Each rotor of a 130 g quadcopter needs a guard that also carries its motor. Heights are from the ground, radii from the rotor axis.

- Motor: 15.5 across, base at height 6, three M1.4 x 3 screws on a 6.6 circle, 2 mm of thread. Three 1 mm leads run inboard, with a plug 6.7 x 4.8 x 1.6 already on them.
- Propeller: 62 across, at heights 13 to 17.
- Keel: underside at 12.5, with a key 14 x 5.6 x 1.5 deep, centred at radius 46.6 inboard. Tapping screws, 1.7 mm, at 41.2 (1.1 to the right, looking inboard) and 51.8. The leads and their plug go up through a hole in the key, 6.9 long and 3.6 wide, centred at 46.5.
- Light cover: forms the band over 286 degrees, outside radius 37.5, heights 9.1 to 16.7. Its outer skirt is 36.5 inside; its inner skirt ends at 11.8.
- Lights: 2.8 wide, on a floor at 10.6. Their two 0.4 mm leads run inboard with the motor's.
- Cage over the propeller: two pegs, 1.9 wide and 1 thick, enter the unlit band from above at radius 35.5, 149 degrees either side of the outboard line. Four clips, 40 and 120 degrees either side, snap into the light cover.
- A soft foot plugs in under the motor.

Loads: 20 N on the rim from front or side, 3 N up at the foot, 3.8 N up at the rim. Yearly need: 400,000.

The wall knock governs: 20 N at 46.6 mm gives 930 N mm at the keel. A socket in the root fits the key with 0.05 mm of play a side and takes that moment, so the screws only clamp.

The inboard arm is one 6 mm wide channel with 1.3 mm walls. It runs unbroken through the band and widens into the root, and it hides the motor leads, which small bumps grip. Two outer struts, 3 mm wide, stand 60 degrees either side of the outboard line. The root's sole lies 5.7 mm up, so a harder landing ends on it instead of bending the arm further.

ABS suits cementing to an ABS cover and moulds in one pull, since seat, channel and root are all cored from below. The motor's floor is 1.1 mm thick, so a 3 mm screw enters 1.9 mm and stays within the thread. Under the lights only a hoop remains, with small lugs that place four of them. Tongues at the unlit band's ends back up the joint with the cover.

The part in build123d (millimetres):

```python
"""Guard ring."""

import math
from build123d import *

SIDES = (1, -1)
WALL, THIN, DRAFT = 1.0, 0.95, 0.6
BIG = dict(d=1.7, pilot=1.3, clear=1.9, head=3.2, boss=3.6)
SCREW_SEAT = 1.1  # plastic under a screw's head
KEEL_Z = 12.5
RING_R, RING_BORE, RING_MOUTH, RING_LOW, RING_WAIST, RING_TOP = 37.5, 33.2, 34.4, 9.1, 13.8, 16.7
GROOVE_IN, GROOVE_OUT, GROOVE_Z = 34.95, 36.05, 16.1
HOOP_TOP, LIT_HALF, PLAY = 10.6, 143, 0.1
BAND_END, BAND_LAP, LEAD_LANE = 1.2, 2.4, 35.5  # end walls of the unlit band, their tongues in the light cover, and the radius outside which the light's leads pass
LIGHT_Z = 13
LIGHT_D = 2.4
LIGHT_SILL = LIGHT_Z - LIGHT_D / 2  # the guard's inner wall rises to the lights
LIGHT_W, LUG_R, LUG_H = 2.8, 35.05, 0.8  # a light's width, and the lugs that place one under each of the cage's clips
SEAT_R, SEAT_LOW, SEAT_TOP = 8.2, 0.8, 6
STRUT_ANGLE, STRUT_W, ARM_W, STRUT_LOW, STRUT_KNEE, STRUT_BEND = 60, 3, 6, 3, 19, 14
DIMPLE_D, STRUT_DIMPLE, ARM_DIMPLE = 1.3, 31, 28.5
ROOT_END, ROOT_LOW, ROOT_HALF = 54.7, 6.5, 4.25
ROOT_SOLE = ((36.6, ROOT_LOW), (39.5, 5.7), (46, 5.7), (51, 8.3))  # radius, height: a hard landing ends on it, and its inboard end rises so that a fingertip reaches the aircraft's power button, under the keel beside it
ROOT_SCREWS, ROOT_HOLE, ROOT_HOLE_SIZE = ((-41.2, 1.1), (-51.8, 0)), 46.5, (6.9, 3.6)  # the leads pass beside the outer screw, and their plugs through the hole
KEY_SPAN = (39.6, 53.6)
KEY_HALF = 2.8
KEY_H = 1.5
ROOT_SEAT = KEEL_Z - KEY_H - SCREW_SEAT
ARM_WALL, LEAD_GRIPS = 1.3, (11, 20, 29)
ARM_PLAN = ((0, ARM_W / 2), (RING_BORE, ARM_W / 2), (RING_R, ROOT_HALF), (ROOT_END - 1.2, ROOT_HALF), (ROOT_END, ROOT_HALF - 1.2))  # radius, half width
CHANNEL_PLAN = ((0, ARM_W / 2 - ARM_WALL), (RING_R - WALL, ARM_W / 2 - ARM_WALL), (KEY_SPAN[0], ROOT_HALF - ARM_WALL), (KEY_SPAN[1] - 0.8, ROOT_HALF - ARM_WALL), (KEY_SPAN[1] + 0.1, 2))
SPOKES = 9
INBOARD_FOOT = 149
PEG_W = 1.9
MOTOR_PCD = 6.6
MOTOR_SCREW = 1.4
BASE_TOP = 8
BEARING = (4, 1.2)
MOTOR_PLUG = (6.7, 4.8, 1.6)


def sin(a):
    return math.sin(math.radians(a))


def cos(a):
    return math.cos(math.radians(a))


def tan(a):
    return math.tan(math.radians(a))


def outline(points, plane=Plane.XY, r=0):
    """A polygon on a plane, its corners rounded by r."""
    face = Face(Wire.make_polygon(points))
    face = face if face.normal_at().Z > 0 else Face(Wire.make_polygon(points[::-1]))
    return plane * (face.fillet_2d(r, face.vertices()) if r else face)


def mirrored(points):
    """A half outline and its mirror image about the second axis."""
    return [*points, *((-u, v) for u, v in points[::-1])]


def prism(face, low, high, draft=0):
    """A plan outline raised from low to high (or sunk, if high is less), narrowing by the draft."""
    way = 1 if high > low else -1
    face = Pos(0, 0, low) * (face if face.normal_at().Z * way > 0 else -face)
    return Solid.extrude_taper(face, (0, 0, high - low), draft) if draft else Solid.extrude(face, (0, 0, high - low))


def oblong(x0, x1, y0, y1, r=0):
    (x0, x1), (y0, y1) = sorted((x0, x1)), sorted((y0, y1))
    return outline([(x0, y0), (x1, y0), (x1, y1), (x0, y1)], r=r)


def block(x0, x1, y0, y1, z0, z1, draft=0, r=0):
    return prism(oblong(x0, x1, y0, y1, r), z0, z1, draft)


def post(at, d, z0, z1, draft=0):
    """A boss or hole along Z, d across at z1 and wider at z0 by the draft."""
    plane, long = Plane((*at, z0), x_dir=(1, 0, 0), z_dir=(0, 0, z1 - z0)), abs(z1 - z0)
    return Solid.make_cone(d / 2 + long * tan(draft), d / 2, long, plane) if draft else Solid.make_cylinder(d / 2, long, plane)


def turned(points, half_angle=180, about=0):
    """A section (radius, height) revolved about Z, to both sides of a direction."""
    section = points if isinstance(points, Face) else outline(points)
    return Solid.revolve(Rot(0, 0, about - half_angle) * (Plane.XZ * section), 2 * half_angle, Axis.Z)


SPOKE_ANGLES = [(k - SPOKES // 2) * 360 / SPOKES for k in range(SPOKES)]
FOOT_ANGLES = [-INBOARD_FOOT, *SPOKE_ANGLES[1:-1], INBOARD_FOOT]


def band_section():
    lean = (RING_TOP - RING_LOW) * tan(DRAFT)
    face = outline([(RING_BORE, RING_LOW), (RING_R, RING_LOW), (RING_R - lean, RING_TOP), (GROOVE_OUT, RING_TOP), (GROOVE_OUT, GROOVE_Z),
                    (GROOVE_IN, GROOVE_Z), (GROOVE_IN, RING_TOP), (RING_MOUTH, RING_TOP), (RING_BORE + lean, RING_WAIST)])
    face = face.fillet_2d(0.6, face.vertices().sort_by_distance((RING_R, RING_TOP, 0))[:1])
    return face.fillet_2d(3, face.vertices().sort_by_distance((RING_BORE, RING_WAIST, 0))[:1])


def channel_section():
    """The hollow of the band, where the lights lie."""
    inner, outer, roof, lean = RING_BORE + WALL, RING_R - WALL, GROOVE_Z - WALL, (GROOVE_Z - RING_LOW) * tan(DRAFT)
    return [(inner, RING_LOW - 1), (outer, RING_LOW - 1), (outer - lean, roof), (RING_MOUTH + 0.4, roof), (inner + lean, RING_WAIST - 0.1)]


def unlit_wedge(z0, z1, grow=0):
    """The part of the band that faces the fuselage and has no lights; it narrows from z0 to z1 by the draft."""
    far, tip = 2 * RING_R, grow / sin(LIT_HALF)
    return prism(outline([(tip, 0), *((tip - far, side * far * tan(LIT_HALF)) for side in SIDES)]), z0, z1, DRAFT)


def foot_sector(inner, outer, low, high, wide, angle):
    return turned([(inner, low), (outer, low), (outer, high), (inner, high)], math.degrees(wide / 2 / GROOVE_OUT), angle)


def peg_slots(angles):
    return [foot_sector(GROOVE_IN - 0.02, GROOVE_OUT + 0.02, GROOVE_Z - WALL - 0.2, RING_TOP + 0.2, PEG_W + 2 * PLAY, angle) for angle in angles]


def beside_clips(near, far, low, high, radii, draft=0):
    """A strip on both sides of each of the cage's clips, from near to far off its middle."""
    ring = foot_sector(*radii, low, high, 2 * far + 2, 0)
    strips = [block(0, RING_R + 2, side * near, side * far, high, low, draft) & ring for side in SIDES]
    return [Rot(0, 0, angle) * strip for angle in FOOT_ANGLES[1::2] for strip in strips]


def lead_hole(low, high):
    long, wide = ROOT_HOLE_SIZE
    return block(-ROOT_HOLE - long / 2, -ROOT_HOLE + long / 2, -wide / 2, wide / 2, low, high, r=0.6)


def strut_section(low, high, end, knee=STRUT_KNEE):
    """Profile of a strut: level at the motor seat, then curving up to the ring. low and high: its heights at both ends."""
    start, rim = SEAT_R - 1.5, RING_BORE + THIN
    face = outline([(start, low[0]), (STRUT_KNEE, low[0]), (rim, low[1]), (end, low[1]), (end, high[1]), (rim - 0.6, high[1]), (knee, high[0]), (start, high[0])])
    return face.fillet_2d(STRUT_BEND, [v for v in face.vertices() if start + 1 < v.X < rim - 1])


def strut(section, plan, angle):
    with BuildPart() as bar:
        extrude(Plane.XZ * section, 2 * ARM_W, both=True)
        add(plan, mode=Mode.INTERSECT)
    return Rot(0, 0, angle) * bar.part


def arm_plan(half=ARM_PLAN):
    """The inboard strut runs on through the band as one beam, and widens into the root under the keel."""
    return prism(outline([(r, y) for y, r in mirrored([(y, r) for r, y in half])]), STRUT_LOW - 2, RING_TOP, DRAFT)


def root_relief(end=ROOT_END + 1):
    """The room under the root's rising end."""
    (near, low), (far, high) = ROOT_SOLE[2:]
    return Solid.extrude(outline([(-near, 0), (-near, low), (-far, high), (-end, high), (-end, 0)], Plane.XZ.offset(ARM_W)), (0, 2 * ARM_W, 0))


def root_socket():
    """Takes the keel's key."""
    play = PLAY / 2
    return block(play - KEY_SPAN[0], -KEY_SPAN[1] - play, -KEY_HALF - play, KEY_HALF + play, KEEL_Z - KEY_H, KEEL_Z + 1, r=1 + play)


def band_tongues():
    """Each end of the unlit band runs on along the hoop as a tongue; the light cover laps it and is cemented to it."""
    (roof_r, roof), (waist_r, waist) = channel_section()[-2:]
    sill, lean = RING_BORE + WALL, (roof - HOOP_TOP) * tan(DRAFT)
    section = [(sill, HOOP_TOP), (LEAD_LANE + lean, HOOP_TOP), (LEAD_LANE, roof - PLAY), (roof_r + PLAY, roof - PLAY), (waist_r + PLAY, waist), (sill + 1.5 * PLAY, LIGHT_SILL), (sill, LIGHT_SILL)]
    return turned(section) & unlit_wedge(HOOP_TOP, RING_TOP, BAND_LAP)


def light_lugs():
    """A pair on the hoop under each clip keeps the light there midway between the prongs."""
    near = (LIGHT_W + PLAY) / 2
    return beside_clips(near, near + WALL, HOOP_TOP + LUG_H, HOOP_TOP, (RING_BORE + WALL / 2, LUG_R), DRAFT)


def guard_hollows():
    """All that is cored out from below: motor seat, lead channel with its grips, root, and the unlit part of the band between its end walls."""
    inner = ARM_W / 2 - ARM_WALL
    grips = [post((r, side * (inner + 0.3)), 1, 0, RING_TOP) for r in LEAD_GRIPS for side in SIDES]
    under_socket = block(KEY_SPAN[0] - 1.1, ROOT_END, -ARM_W, ARM_W, ROOT_SEAT, RING_TOP)
    channel = strut_section((STRUT_LOW - 1, STRUT_LOW - 0.5), (SEAT_TOP - SCREW_SEAT - 0.05, KEEL_Z - SCREW_SEAT), ROOT_END, STRUT_KNEE - 2)
    unlit = turned(channel_section(), 180 - LIT_HALF, 180) & unlit_wedge(RING_LOW - 2, RING_TOP, -BAND_END)
    return [post((0, 0), 2 * (SEAT_R - THIN - PLAY), 0, SEAT_TOP - SCREW_SEAT, DRAFT),
            block(-SEAT_R - 0.5, 2 - SEAT_R, -inner, inner, 0, STRUT_LOW - 0.5),
            strut(channel, arm_plan(CHANNEL_PLAN) - grips - under_socket, 180),
            *(unlit - Rot(0, 0, 180) * (arm_plan() - arm_plan(CHANNEL_PLAN))).solids(),
            turned(oblong(LEAD_LANE, RING_R - WALL, RING_LOW - 1, HOOP_TOP + 1), 2.3, LIT_HALF + 0.7)]  # the light's leads slip in here from the side and pass the end wall


def motor_holes():
    return [(MOTOR_PCD / 2 * cos(a), MOTOR_PCD / 2 * sin(a)) for a in (0, 120, 240)]


def motor_lead_slot(half, reach):
    """In the seat it is wide enough to pass the plug."""
    return block(-reach, -MOTOR_PCD / 2 - 0.2, -half, half, SEAT_TOP - 2, BASE_TOP + 1, r=0.5)


sill, hoop = RING_BORE + WALL + PLAY / 2, RING_R - WALL - PLAY
outer, inboard = (SEAT_TOP - 0.5, HOOP_TOP), (SEAT_TOP - 0.1, KEEL_Z)
with BuildPart() as guard:
    add(turned(band_section()))
    add(turned([(RING_BORE - 1, LIGHT_SILL), (sill, LIGHT_SILL), (sill, HOOP_TOP), (hoop, HOOP_TOP), (hoop, RING_LOW - 1), (RING_R + 1, RING_LOW - 1), (RING_R + 1, RING_TOP + 1), (RING_BORE - 1, RING_TOP + 1)], LIT_HALF + 2)
        - unlit_wedge(RING_LOW - 2, RING_TOP + 2), mode=Mode.SUBTRACT)  # seat of the light cover
    add([band_tongues(), *light_lugs()])
    add(turned([(0, SEAT_LOW), (SEAT_R, SEAT_LOW), (SEAT_R - 0.05, SEAT_TOP - 0.3), (SEAT_R - 0.35, SEAT_TOP), (0, SEAT_TOP)]))
    for side in SIDES:
        add(strut(strut_section((STRUT_LOW, RING_LOW), outer, hoop - 1), block(0, RING_R, -STRUT_W / 2, STRUT_W / 2, STRUT_LOW - 2, RING_TOP, 1), side * STRUT_ANGLE))
    add(strut(strut_section((STRUT_LOW, ROOT_LOW), inboard, ROOT_END + 1, STRUT_KNEE - 2), arm_plan(), 180))
    add(strut(outline([*ROOT_SOLE, (ROOT_SOLE[0][0], RING_LOW)]), arm_plan(), 180))
    add([*guard_hollows(), root_relief(), root_socket()], mode=Mode.SUBTRACT)
    holes = [*peg_slots(FOOT_ANGLES[::SPOKES - 1]), lead_hole(RING_LOW, KEEL_Z + 1), post((0, 0), BEARING[0] - 0.6, 0, SEAT_TOP), motor_lead_slot(MOTOR_PLUG[0] / 2 + 0.25, 5.9)]
    holes += [post(at, BIG["clear"], RING_LOW, KEEL_Z + 1) for at in ROOT_SCREWS]
    holes += [post(at, MOTOR_SCREW + 0.2, 0, SEAT_TOP) for at in motor_holes()]
    for angle, r, high, knee in ((STRUT_ANGLE, STRUT_DIMPLE, outer, STRUT_KNEE), (-STRUT_ANGLE, STRUT_DIMPLE, outer, STRUT_KNEE), (180, ARM_DIMPLE, inboard, STRUT_KNEE - 2)):
        z = high[0] + (high[1] - high[0]) * (r - knee) / (RING_BORE + THIN - 0.6 - knee)
        holes.append(Rot(0, 0, angle) * Pos(r, 0, z + DIMPLE_D - 0.1) * Solid.make_sphere(DIMPLE_D))
    add(holes, mode=Mode.SUBTRACT)

result = guard.part
```
